Two valves that dump spent etchant stand side by side in the spill tray of a chemical cabinet. They need a common base.
- Datum: the level bottom of a recess in the tray's floor, about 10 mm deep. The floor is PP and may not be pierced, as it must hold a full tank's spill.
- The valves' port axes lie 95 mm above the datum, so that the liquid runs on to the drain by gravity.
- Each valve is 44 mm wide and 56 mm long, with its ports 14 mm above its underside. The two stand parallel, 55 mm apart between centres.
- Each has two 5.5 mm holes through its 40 mm height, 21 mm either way along its length from the middle and 16 mm either way across, on a diagonal: seen from above, with the ports facing front and rear, one is at the front right and the other at the rear left.
- The tray's rim is 63 mm above the datum, and a spill of HF or HCl may reach it.
- 40 cabinets a year, one base in each.

The base sets the height of a gravity drain and must not put a screw through the tray. A solid PP block does both: it is welded to the PP floor, and the threads end inside it. It is sawn from bar, then drilled and tapped in a jig.

Its height is 95 - 14 = 81 mm. That also puts the valves' undersides 18 mm above the tray's rim, so a full tray does not drown them.

The two valves together are 55 + 44 = 99 mm wide and 56 mm long. A top of 105 x 60 mm carries them fully, with 3 mm to spare at the sides and 2 mm at the ends. One block for both keeps their spacing to the accuracy of the drilling jig; two blocks would add the errors of two welds.

The four M5 threads are 17 mm deep. M5 x 50 screws enter them by 10 mm. The outer ones lie 9 mm from the block's sides.

CAD program (FreeCAD, mm):

```python
"""Valve bench."""

import FreeCAD as App
import Part
from FreeCAD import Vector

LEG_H = 100
FACE = 50
SILL = LEG_H + FACE
SHEET = 12
BLIND_M5 = 17
HOUSING = 3
FLOOR = SILL + SHEET
FOOTING = FLOOR - HOUSING
VALVE_H = 40
VALVE_PORT = -26
VALVE_SCREWS = ((-21, -16), (21, 16))
BENCH_W, BENCH_D = 105, 60
DUMP_XS = (525, 470)
DUMP_Z = 254


def holes(d, spots, top=SHEET, depth=None):
    """Holes from the face z = top downward, as far as z = 0 if no depth is given."""
    return [Part.makeCylinder(d / 2, depth or top, Vector(x, y, top), Vector(0, 0, -1)) for x, y in spots]


BENCH_X, BENCH_H = sum(DUMP_XS) / 2, DUMP_Z - VALVE_PORT - VALVE_H - FOOTING
BENCH_SCREWS = [(x - BENCH_X + v, -u) for x in DUMP_XS for u, v in VALVE_SCREWS]

piece = Part.makeBox(BENCH_W, BENCH_D, BENCH_H, Vector(-BENCH_W / 2, -BENCH_D / 2, 0))
piece = piece.cut(holes(5, BENCH_SCREWS, BENCH_H, BLIND_M5))

result = piece
Part.show(result)
```
